Two shelves stand out from the back of a 6 mm plate and hold a small screw drive between them, so 1,000 are needed a year. From the plate's face and the mid-line, in mm: the upper one carries a stepper motor 42 square (22 mm pilot, four M3 on a 31 square) with its axis 24 out; the lower one carries an M5 x 0.5 sensor on the mid-line, 5.5 out; both hold the ends of two 6 mm guide rods, which may stand anywhere clear of the motor; and M3 screws through the plate meet each shelf at ±9. The screw pulls with 60 N in work and about 400 N if the motor stalls on a stop, and the finished drive must pass through a wall opening 45 wide.

One piece serves at both ends: each shelf has the motor's holes and the sensor's thread, and leaves unused what it does not need. That halves the set-ups, and both pairs of rod seats are cut alike, which keeps the rods parallel.

It is milled from 6061 aluminium, 44 wide to pass the opening, 62 deep and 6 thick. The rod seats are reamed to 5.97 for a press fit. They lie 50 out and ±12, behind the motor, with at least 9 mm (1.5 rod diameters) from centre to any edge or hole.

If the two edge screws alone held a stalled drive, each would see 400 x 24/3/2 = 1,600 N, under the 2,200 N or so at which an M3 stainless screw yields. The rods tie both shelves together and share that load.

The model, in FreeCAD:

```python
"""Pump shelf. The guide rods stand behind the motor, with 1.5 diameters or more from their centres to any edge or hole."""

import FreeCAD as App
import Part
from FreeCAD import Vector

M3_HOLE = 3.4
ARM_SCREWS = (5.5, 13.5)
SHELF = (44, 62, 6)
SHELF_SCREWS = (-9, 9)
SCREW_Y = 24
GUIDE_X = 12
GUIDE_Y = 50
GUIDE_D = 6
SENSOR_Y = ARM_SCREWS[0]
GUIDES = [(x, GUIDE_Y) for x in (-GUIDE_X, GUIDE_X)]
NEMA17, NEMA17_PILOT = [(x, SCREW_Y + y) for x in (-15.5, 15.5) for y in (-15.5, 15.5)], 22


def tapped(d, depth, pitch):
    """A tapped blind hole along +y from the origin: thread, run-out at core diameter and drill point."""
    r, end = (d - pitch) / 2, depth + 3 * pitch
    along = Vector(0, 1, 0)
    thread = Part.makeCylinder(d / 2, depth, Vector(0, 0, 0), along)
    core = Part.makeCylinder(r, end, Vector(0, 0, 0), along)
    point = Part.makeCone(r, 0, 0.6 * r, Vector(0, end, 0), along)
    return thread.multiFuse([core, point])


def hole(x, y, d):
    return Part.makeCylinder(d / 2, SHELF[2], Vector(x, y, -SHELF[2]))


shelf = Part.makeBox(*SHELF, Vector(-SHELF[0] / 2, 0, -SHELF[2]))
upright = [e for e in shelf.Edges if abs(e.tangentAt(e.FirstParameter).z) > 0.99]
shelf = shelf.makeFillet(1, upright)

holes = [hole(0, SCREW_Y, NEMA17_PILOT)]
holes += [hole(x, y, M3_HOLE) for x, y in NEMA17]
holes += [hole(x, y, GUIDE_D - 0.03) for x, y in GUIDES]
holes += [hole(0, SENSOR_Y, 5)]
shelf = shelf.cut(holes)

for x in SHELF_SCREWS:
    shelf = shelf.cut(tapped(3, 8.5, 0.5).translated(Vector(x, 0, -SHELF[2] / 2)))

result = shelf
Part.show(result)
```
